- Carries the air hoses in front of a winding machine's valve block, so that their weight doesn't hang on the push-in ports.
- Stands on the cabinet floor: a 2 mm mild steel sheet, welded into a base frame that is powder-coated after welding.
- Heights count from the floor, sideways places from the valve block's middle. The ports face forward in two rows, 96 and 116 mm up.
- Three hose bundles, up to 14 mm thick, are tied down 118 mm in front of the ports: 100 mm to the left, 8 mm to the right and 100 mm to the right. They should reach the ports about level.
- Each tie sits on a stick-on mount 19 mm square and 4.5 mm high, turned to suit its bundle.
- Load: twelve hoses, about 2 N if 1 m of each hangs here.
- Dry cabinet indoors; 40 a year.

The hoses need a small table at the right height, and the floor under it can be welded. So I fold one strip of 2 mm DC01, the floor's own gauge, into a bridge with two bends. Its legs stand on their cut ends and are welded to the floor, which saves foot flanges and screws. It is then coated with the frame.

The bridge is 97 mm high. With a 4.5 mm mount and half of a 14 mm bundle, the hoses' middle lies at 108.5 mm, close to the 106 mm midway between the port rows.

It is 260 mm long, so the outer mounts sit wholly on the flat between the bends. The 40 mm width takes a 19 mm mount at any angle, since its diagonal is 27 mm. That width also lies fore and aft, so a tug toward the ports meets the legs' stiff direction.

Strength isn't in question: 2 N in mid-span gives 2 × 260 / 4 / 26.7 mm³ = 5 MPa.

The part in FreeCAD (millimetres):

```python
"""Hose bridge."""

import FreeCAD as App
import Part
from FreeCAD import Vector

SKIN_T = 2
HOSE_BRIDGE = (260, 40, 97)


def rounded_block(long, wide, high, radius):
    """A block centred on the Z axis, standing on z = 0, with its two top edges along Y rounded."""
    block = Part.makeBox(long, wide, high, Vector(-long / 2, -wide / 2, 0))
    edges = [
        e for e in block.Edges
        if abs(e.CenterOfMass.z - high) < 1e-6 and abs(e.CenterOfMass.y) < 1e-6
    ]
    return block.makeFillet(radius, edges)


long, wide, high = HOSE_BRIDGE
outside = rounded_block(long, wide, high, 2 * SKIN_T)
inside = rounded_block(long - 2 * SKIN_T, wide, high - SKIN_T, SKIN_T)

result = outside.cut(inside)
Part.show(result)
```
